- Closes the left end of a small tilting camera drum and holds what is inside: the camera and the servo that turns it.
- Datum: the tilt axis at the drum's middle; x to the left, y rearward, z up.
- Drum: 54 mm outside, bore 49 mm, rim at x = 19; two bosses end at x = 15.5, y = 15, z = ±15, with pilot holes for 2.2 × 9.5 mm screws.
- Fixed cheek: at x = 21.5.
- Servo: shaft on the axis; body 12.2 mm thick in y; collar of 11.6 mm round the shaft, out to x = 19.2; the ears' outer faces at x = 11.2, their holes at z = 8.4 and −19.4. Peak torque 0.2 Nm.
- Camera: 25 mm square board, back face at y = −10.5, facing forward, centred on the axis; holes at (x, z) = (−10.5, −10.5) and (10.5, 10.5); plug behind it at x = −10, 4 mm deep.
- 100 a year, indoors.

With camera and servo both on the lid, they can be screwed in and wired in the open, and the drum slides over them. The result is a disc with a shelf and posts, which I print in tough resin with the outer face down.

The disc is 54 mm across and 2 mm thick, 0.5 mm from the cheek. Its plug of 48.6 mm centres it in the drum. Two screws are sunk 2.2 mm, so their heads clear the cheek. A 12 mm hole lets the servo's collar through.

Two posts, 4.3 mm long, meet the servo's ears. The peak torque over their 27.8 mm spacing is only 200/27.8 = 7 N a screw.

The shelf is 2.4 mm thick and lies between camera and servo, 0.5 mm from the servo's side. Bosses 1.5 mm high lift the board off it. A notch open at the shelf's end makes room for the camera's plug.

The part in build123d (millimetres):

```python
"""Drum lid. Closes the drum, and carries the camera and the servo."""

from build123d import *

CUT = Mode.SUBTRACT
CLEAR = {2: 2.4, 3: 3.4, 4: 4.5, 5: 5.5, 6: 6.6, 8: 9.0}
PILOT = {2.2: 1.9, 2.9: 2.5}  # for tapping screws in plastic
camera_board = 25
camera_pitch = 21
camera_socket = (4, 10, 4)
socket_x = -10
drum_r = 27
drum_half = 21
drum_wall = 2.5
drum_lid_x, drum_screws, drum_camera_y = 15.5, [(15, 15), (15, -15)], -10.5
servo_tab_x = 8.7
servo_holes = [(0, 8.4), (0, -19.4)]
camera_screws = [(camera_pitch / 2, -camera_pitch / 2), (-camera_pitch / 2, camera_pitch / 2)]
drum_camera_screws = [(-x, y) for x, y in camera_screws]
drum_camera_plane = Plane((0, drum_camera_y, 0), (1, 0, 0), (0, -1, 0))


def panel(size, r, holes=(), d=0, at=(0, 0)):
    """A rectangle with round corners and holes."""
    with BuildSketch() as outline:
        with Locations(at):
            RectangleRounded(*size, r)
        if holes:
            with Locations(*holes):
                Circle(d / 2, mode=CUT)
    return outline.sketch


def dots(points, d, plane=Plane.XY):
    with BuildSketch(plane) as circles:
        with Locations(*points):
            Circle(d / 2)
    return circles.sketch


inner = Plane.YZ.offset(drum_lid_x)
with BuildPart() as lid:
    extrude(dots([(0, 0)], 2 * drum_r, Plane.YZ.offset(drum_half)), amount=-2)
    extrude(dots([(0, 0)], 2 * (drum_r - drum_wall) - 0.4, inner), amount=drum_half - drum_lid_x)
    extrude(dots(servo_holes, 4.6, inner), amount=servo_tab_x + 2.5 - drum_lid_x)
    with Locations((drum_lid_x, drum_camera_y + 1.5, 0)):
        Box(drum_lid_x + 13, 2.4, camera_board + 1, align=(Align.MAX, Align.MIN, Align.CENTER))
    extrude(drum_camera_plane * Pos(-2, 0) * panel((camera_socket[0] + 5.2, camera_socket[1] + 2), 0.5, at=(socket_x, 0)), amount=-5, mode=CUT)  # for the camera's plug
    extrude(dots(drum_camera_screws, 5, drum_camera_plane), amount=-1.5)
    extrude(dots(drum_camera_screws, PILOT[2.2], drum_camera_plane), amount=-3.9, mode=CUT)
    extrude(dots(servo_holes, PILOT[2.2], Plane.YZ.offset(servo_tab_x)), amount=10.5, mode=CUT)
    extrude(dots([(0, 0)], 12, inner), amount=drum_half, mode=CUT)
    extrude(dots(drum_screws, CLEAR[2], inner), amount=drum_half, mode=CUT)
    extrude(dots(drum_screws, 4.8, Plane.YZ.offset(drum_half)), amount=-2.2, mode=CUT)

result = lid.part
```
